A see-through lid protects the keypad and display of a lawn robot. It flies open when someone hits the stop button.

- Datum: hinge axis; y rearward, z up, with the lid shut.
- Hinge: 3 mm pin through lugs whose inner faces are at ±30. Opening angle 80°.
- A torsion spring on the pin, between x 10 and 26, pushes up under the lid with 80 N mm when shut.
- Rests: at x ±61 to ±67, y 97, z 12.2.
- Keypad below: x ±44, y 23 to 105, top at z 13.4.
- Stop button: its front wall stands at y 114 and is 2.2 thick. A notch in it, 31 wide at the top, has its upper edge at z 31.7. This edge must hold the lid shut. Pressing the button moves it back 2.3 mm. It should also latch when the lid is pushed down.
- A 10 × 5 magnet must face down at 17/94, z 14.5.
- The surrounding shell leaves ±73.
- Sun, rain, slaps. 30,000 a year.

Polycarbonate is clear enough to read a display through and takes a slap without cracking. Sun turns the plain grade yellow and brittle, so it must be a UV-stabilised one. The lid is moulded in a polished cavity as a shallow cap with a 2.2 mm skin. Its rim, 13 mm deep, reaches down round the keypad and sheds rain outside it. It is 136 mm wide at the rear, 110 at the hinge and 108 long.

A tongue 28 mm wide stands out at the rear and reaches 1.8 mm under the button's edge. The button moves back 2.3, so a full press frees it. The tongue's lower face slopes, and so pushes the button's wall back as the lid is closed.

The lid weighs about 55 g, and its centre of mass lies about 64 mm behind the hinge axis, since the rear is wider and has the tallest wall. Its moment is 0.55 N × 64 mm = 35 N mm, and the magnet adds 0.03 N × 94 mm = 3. Together that is 38 N mm, well under the spring's 80, so it opens briskly.

Two ears, 2.8 mm thick at x ±28, turn on the pin just inside the lugs. A hollow boss holds the magnet.

CAD program (CadQuery, mm):

```python
"""Rear lid, drawn in its own frame: the origin is the middle of its rear edge, 13 above the rim's foot.

With the lid shut, that point lies at y 111.5, z 26 from the hinge axis, and the lid's y axis rises 3.2 degrees toward the rear.
REAR_HINGE, REAR_EAR, LATCH_Y and LATCH_Z are given in the mower's frame, where the hinge axis lies at y -111, z 234.
"""

import math
import cadquery as cq

WALL = 3  # the ears are 0.2 thinner
SKIN = 2.2  # thickness of the cap
DRAFT = 1.5
RIB_DRAFT = 0.6
REAR_LID = (68, 55, 108, 24, 260, 1.9, 3.3, 8.3, 0, 560, 13)
REAR_LID_AT, REAR_LID_TILT = (0, 0.5, 260), 3.2
LID_BLEND = 2.5
PIN = 3
HINGE_HIGH = 8
EAR = 4.5
EAR_X = 28
MAGNET = (10, 5)
DECK = 226
REAR_HINGE = (-111, DECK + HINGE_HIGH)
REAR_EAR = (-117, 238.5)
LATCH_Y, LATCH_Z, LATCH_HALF = 4.8, 265.5, 14
LID_MAGNET_AT = (17, -18, -10.5)


def lean(height, angle=DRAFT):
    return abs(height) * math.tan(math.radians(angle))


def lid_outline(sizes, z, side=0, end=0, root=0):
    """Its root lies on y = 0 and its tip toward -y; each edge is set in by so much."""
    wide, narrow, length, corner, bow = sizes[:5]
    half = lambda y: wide + (wide - narrow) * y / length - side
    tip = end - length + bow - math.sqrt(bow * bow - half(end - length) ** 2)
    corners = [(half(tip), tip), (half(-root), -root), (-half(-root), -root), (-half(tip), tip)]
    wire = (
        cq.Workplane("XY", origin=(0, 0, z))
        .polyline(corners)
        .threePointArc((0, end - length), corners[0])
        .close()
        .val()
    )
    return wire.fillet2D(max(corner - side / 2, 4), sorted(wire.Vertices(), key=lambda v: v.Y)[:2])


def lid_body(sizes, inset=0):
    """A cap with an upright rim below z = 0, a bevel above it and a barrelled top."""
    side, end, high, rise, radius, rim = sizes[5:]
    peak, foot, knee = high + lean(sizes[2], rise) + 1, rim + inset, -0.6 * inset
    rows = [
        (-foot, inset - lean(foot), inset - lean(foot), inset - lean(foot)),
        (knee, inset, inset, inset),
        (knee + peak, inset + side * peak, inset + end * peak, inset + lean(peak)),
    ]
    barrel = (
        cq.Workplane("XZ", origin=(0, 20, -radius))
        .circle(radius)
        .extrude(220)
        .rotate((0, 0, 0), (1, 0, 0), -rise)
        .translate((0, 0, high - inset))
    )
    loft = cq.Solid.makeLoft([lid_outline(sizes, *row) for row in rows], True)
    body = cq.Workplane(obj=loft).intersect(barrel)
    if not inset:
        body = (
            body.edges()
            .filter(lambda e: abs(e.tangentAt(0.5).z) < 0.15 and e.positionAt(0.5).z > -1 and e.positionAt(0.5).y < -2)
            .fillet(LID_BLEND)
        )
    return body


def in_lid_frame(part):
    """Brings a part from the mower's frame into the lid's."""
    x, y, z = REAR_LID_AT
    return part.translate((-x, -y, -z)).rotate((0, 0, 0), (1, 0, 0), -REAR_LID_TILT)


def ears(hinge, root):
    """Two hinge ears; they reach from the points root to the axis."""
    y, z = hinge
    profile = (
        cq.Workplane("YZ")
        .polyline([(y - EAR, z), *root, (y + EAR, z)])
        .threePointArc((y, z - EAR), (y - EAR, z))
        .close()
        .moveTo(y, z)
        .circle(PIN / 2 + 0.1)
        .extrude(2 * EAR_X, both=True)
    )
    top, tip = 8, -26
    thin = (WALL - 0.2) / 2
    thick = thin + lean(top - tip, RIB_DRAFT)
    strip = (
        cq.Workplane("XZ", origin=(EAR_X, 20, 0))
        .polyline([(-thin, tip), (thin, tip), (thick, top), (-thick, top)])
        .close()
        .extrude(150)
    )
    return in_lid_frame(profile).intersect(strip.union(strip.mirror("YZ")))


def magnet_boss(at, size, root):
    """A hollow boss under a lid, with a magnet's pocket in its end."""
    x, y, tip = at
    floor = tip + size[1]
    outer, pocket, bore = (size[0] + 3.2) / 2, (size[0] + 0.15) / 2, (size[0] - 1.5) / 2
    return (
        cq.Workplane("XZ", origin=(x, y, 0))
        .polyline([
            (pocket, tip),
            (outer, tip),
            (outer + lean(root - tip, RIB_DRAFT), root),
            (bore, root),
            (bore + lean(root - floor, RIB_DRAFT), floor),
            (pocket, floor),
        ])
        .close()
        .revolve(360, (0, 0, 0), (0, 1, 0))
    )


tongue = (
    cq.Workplane("YZ")
    .polyline([(-0.5, LATCH_Z), (LATCH_Y, LATCH_Z), (LATCH_Y, LATCH_Z - 0.8), (1.5, LATCH_Z - 6.5), (-0.5, LATCH_Z - 6.5)])
    .close()
    .extrude(LATCH_HALF, both=True)
)  # the stop button holds it down

lid = (
    lid_body(REAR_LID)
    .cut(lid_body(REAR_LID, SKIN))
    .union(in_lid_frame(tongue))
    .union(ears(REAR_HINGE, [REAR_EAR, (-107, 246), (-105, 246), (-105, 241)]))
    .union(magnet_boss(LID_MAGNET_AT, MAGNET, REAR_LID[7] - SKIN / 2))
)

result = lid
```
